Design the piece that carries torque from a gearbox shaft to the wheel hub of a mobile robot, 30 Nm rated and 89 Nm peak in both directions. The wheel's weight goes through the hub's own bearings. Depths are from the hub's outer face. The hub is 124 mm across with an 80 mm bore, and a loose ring that must be held against the bearings ends 2.5 mm deep. A fixed hollow axle with a 36 mm bore ends 3 mm deep. Inside it, the 20 mm shaft ends 31.7 mm deep, and its 6 mm key lies from 33.7 to 61.7 mm. Four M8 threads on a 102 mm circle in the hub's face also hold the wheel's 6 mm web, which goes on last; the wheel is a cup, 124 mm inside, that slides over the hub. Dusty indoor use; 200 a year.

The shaft ends deep inside the axle while the hub's face is outside, so the part is a flange with a long collar. The collar is 34 mm across, 1 mm clear of the still axle all round, and reaches 64 mm in to cover the whole key.

The key decides the material. At 89 Nm it pushes with 89/0.010 = 8.9 kN on 28 × 2.5 mm, or 127 MPa, reversing with each change of direction. C45 steel takes that without the keyway working loose.

A pilot 79.9 mm across and 2.5 mm long centres the flange in the hub's bore and holds the loose ring. It clears the axle's end by 0.5 mm. The flange is 6 mm thick with four 9 mm holes, so the wheel's screws clamp web, flange and hub together.

Bore and pilot are turned in one chucking to run true. The keyway is then broached right through, the holes are drilled, and the part is zinc plated.

The model, in build123d:

```python
"""Drive flange. z points outward along the axle; the hub's outer face, from which depths are measured, is at z = 59 (HUB_END)."""

import math
from collections import defaultdict
from build123d import *

PITCH = {3: 0.5, 4: 0.7, 5: 0.8, 6: 1, 8: 1.25, 10: 1.5, 12: 1.75}
CLEAR = {3: 3.4, 4: 4.5, 5: 5.5, 6: 6.6, 8: 9, 10: 11}
DOWN = (0, 0, -1)
STANDING = (Align.CENTER, Align.CENTER, Align.MIN)
HUB_D = 124
GEARBOX_SHAFT = 20
HUB_PCD = 102
HUB_BEARING = (50, 80, 16)  # 6010-2RS
BEARING_START = 18
BEARING_END = BEARING_START + 2 * HUB_BEARING[2]
HUB_RING, CAP_PILOT_LEN, CAP_T = 6.5, 2.5, 6
HUB_END = BEARING_END + HUB_RING + CAP_PILOT_LEN


def polar(r, angle):
    return r * math.cos(math.radians(angle)), r * math.sin(math.radians(angle))


def circle_of(pcd, count=4, start=45):
    return [polar(pcd / 2, start + 360 * k / count) for k in range(count)]


def outline(points, mode=Mode.ADD):
    area = sum(a[0] * b[1] - a[1] * b[0] for a, b in zip(points, [*points[1:], points[0]]))
    Polygon(*(points if area > 0 else points[::-1]), align=None, mode=mode)


def block(x, y, z, mode=Mode.ADD):
    """A box between two values on each axis."""
    with Locations((min(x), min(y), min(z))):
        Box(abs(x[1] - x[0]), abs(y[1] - y[0]), abs(z[1] - z[0]), align=Align.MIN, mode=mode)


def hole(d, start, way, depth, tap=False, blind=False, sink=0):
    return dict(d=d, at=tuple(start), way=tuple(way), depth=depth, tap=tap, blind=blind, sink=sink)


def drill(listed):
    """Drilled, tapped and countersunk holes; a blind thread has its core drilled three pitches deeper."""
    alike = defaultdict(list)
    for h in listed:
        alike[h["d"], h["depth"], h["tap"], h["blind"], h["sink"]].append(Plane(origin=h["at"], z_dir=h["way"]))
    for (d, depth, tap, blind, sink), mouths in alike.items():
        with Locations(*mouths):
            Cylinder(d / 2, depth, align=STANDING, mode=Mode.SUBTRACT)
            if blind:
                core, end = (d - PITCH[d], depth + 3 * PITCH[d]) if tap else (d, depth)
                Cylinder(core / 2, end, align=STANDING, mode=Mode.SUBTRACT)
                with Locations((0, 0, end)):
                    Cone(core / 2, 0, 0.3 * core, align=STANDING, mode=Mode.SUBTRACT)
            if sink:
                Cone(sink / 2, d / 2, (sink - d) / 2, align=STANDING, mode=Mode.SUBTRACT)


def turned(profile):
    """The half section (radius, z) of a piece that is round about z."""
    with BuildSketch(Plane.XZ) as section:
        outline(profile)
    return section.sketch


WHEEL_SEAT = HUB_D / 2 - 0.08
CAP_PILOT, CAP_START = HUB_BEARING[1] / 2 - 0.05, HUB_END - CAP_PILOT_LEN
CAP_PROFILE = [(GEARBOX_SHAFT / 2, -4.5), (GEARBOX_SHAFT / 2 + 0.5, -5), (16.5, -5), (17, -4.5), (17, CAP_START), (CAP_PILOT - 0.5, CAP_START),
               (CAP_PILOT, CAP_START + 0.5), (CAP_PILOT, HUB_END), (WHEEL_SEAT - 1, HUB_END),
               (WHEEL_SEAT - 1, HUB_END + CAP_T), (GEARBOX_SHAFT / 2, HUB_END + CAP_T)]
CAP_KEYWAY = (6, 12.8)  # DIN 6885: width, depth from the axis


def cap_holes():
    return [hole(CLEAR[8], (x, y, HUB_END + CAP_T), DOWN, CAP_T) for x, y in circle_of(HUB_PCD)]


with BuildPart() as p:
    revolve(turned(CAP_PROFILE), Axis.Z)
    block((0, CAP_KEYWAY[1]), (-CAP_KEYWAY[0] / 2, CAP_KEYWAY[0] / 2), (-5, HUB_END + CAP_T), Mode.SUBTRACT)
    drill(cap_holes())

result = p.part
```
